Dust and stray light must not pass between an image sensor's glass and the optics below it. The seal lies in a pocket 12.35 x 11.55 mm with relieved corners, centred on a 7.2 mm light opening in its floor; the sensor's flat glass, 11.4 x 10.6 mm, comes down to 1 mm above that floor, give or take 0.1 mm, and stays there. The seal must never cover the opening, must push only lightly on the glass and must shed nothing onto it, from -10 to +50 °C; 300 are needed each year.

Closed-cell silicone sponge seals at a low force and suits the temperature range. It must be black, since pale sponge lets light through. At 1.5 mm free thickness it is squeezed by 33% in the 1 mm gap, and by 27 to 40% when the gap strays by 0.1 mm, so it always touches both faces.

The outline is 12.1 x 11.3 mm with 1 mm corners. It drops into the pocket with 0.125 mm around it and so centres itself. The 8 mm bore stands 0.4 mm back from the opening, more than the gasket can shift, even cornerwise. The narrowest web is 1.65 mm, wide enough to cut and handle.

A steel-rule die cuts it from strip. The die is cheap enough for a few hundred pieces, and unlike a laser it leaves no ash to fall on the glass.

CAD program (CadQuery, mm):

```python
"""Dust gasket."""

import cadquery as cq

GASKET, GASKET_R, GASKET_BORE = (12.1, 11.3), 1, 8  # its bore stands back from the light opening
GASKET_T = 1.5

result = (
    cq.Workplane("XY")
    .rect(*GASKET)
    .extrude(GASKET_T)
    .edges("|Z")
    .fillet(GASKET_R)
    .faces(">Z")
    .workplane()
    .hole(GASKET_BORE)
)
```
